Steel brackets inside a sauna cabin clamp its glass panes. On the outside, most fixings need a cover that takes the screw and looks finished. Six to a cabin, 6,000 a year.

The datum is the centre of a 12 mm hole in the glass, on the outer face of a silicone pad; z points outward.

- The pad is D-shaped: a half circle of radius 19 mm, and a straight-sided part 38 mm wide that runs 20 mm up from the hole's centre. Hide it. Its own hole is 10 mm across.
- The pane's top edge is 23 mm above the centre.
- A nylon sleeve with a 9.2 mm bore lines the hole.
- The bracket's near face is at z = -10.6. An M4 screw comes through it from inside, and its tip ends at z = -0.6.

Tightening squeezes the pads with about 500 N. The part must not touch glass or bracket. People wipe it with wet cloths.

The outside must be smooth, so the thread has to be blind and part of the cover itself. At 6,000 a year a zinc die casting pays for its mould, and chrome gives it a surface to wipe.

The plate follows the pad, 1 mm larger round its curve and 2 mm longer at the straight end: 40 mm wide, reaching 22 mm up, still 1 mm under the pane's edge. It is 4 mm thick, with 3° of draft and a rounded rim.

A boss, 9 mm across at its root and tapering to 8.2, fits the 9.2 mm sleeve. It is 8 mm long, so it stops 2.6 mm short of the bracket, and the screw squeezes the pads, not metal on metal. The M4 thread runs 9 mm deep. The screw fills 7.4 mm of it, nearly two diameters, and has 1.6 mm to spare. That leaves 3 mm under the visible face, part of which the drill's run-out and point take.

The part in CadQuery (millimetres):

```python
"""Cap. Covers a bracket's screw from outside; the hole is cored, then tapped."""

import cadquery as cq

BRACKET_W = 40
CAP_T, CAP_BACK, CAP_BOSS_D, CAP_BOSS_H, CAP_THREAD = 4, 22, 9, 8, 9


def dee(width, back, corner):
    """A D-shaped outline about its hole, with the straight end at y = back."""
    r = width / 2
    return (
        cq.Workplane("XY")
        .moveTo(-r, 0)
        .threePointArc((0, -r), (r, 0))
        .lineTo(r, back - corner)
        .tangentArcPoint((-corner, corner))
        .lineTo(-r + corner, back)
        .tangentArcPoint((-corner, -corner))
        .close()
    )


tapped = True

p = dee(BRACKET_W, CAP_BACK, 2).extrude(CAP_T, taper=3)
p = p.faces(">Z").edges().fillet(1)

boss = cq.Solid.makeCone(
    CAP_BOSS_D / 2 - 0.4, CAP_BOSS_D / 2, CAP_BOSS_H, pnt=cq.Vector(0, 0, -CAP_BOSS_H)
)
p = p.union(cq.Workplane(obj=boss))
p = (
    p.edges("%CIRCLE")
    .filter(lambda e: abs(e.radius() - CAP_BOSS_D / 2) < 1e-4)
    .fillet(0.5)
)

if tapped:
    hole = cq.Workplane("XY", origin=(0, 0, -CAP_BOSS_H)).circle(2).extrude(CAP_THREAD)  # M4
else:
    hole = cq.Workplane(
        obj=cq.Solid.makeCone(1.5, 1.3, CAP_BOSS_H, pnt=cq.Vector(0, 0, -CAP_BOSS_H))
    )

result = p.cut(hole)
```
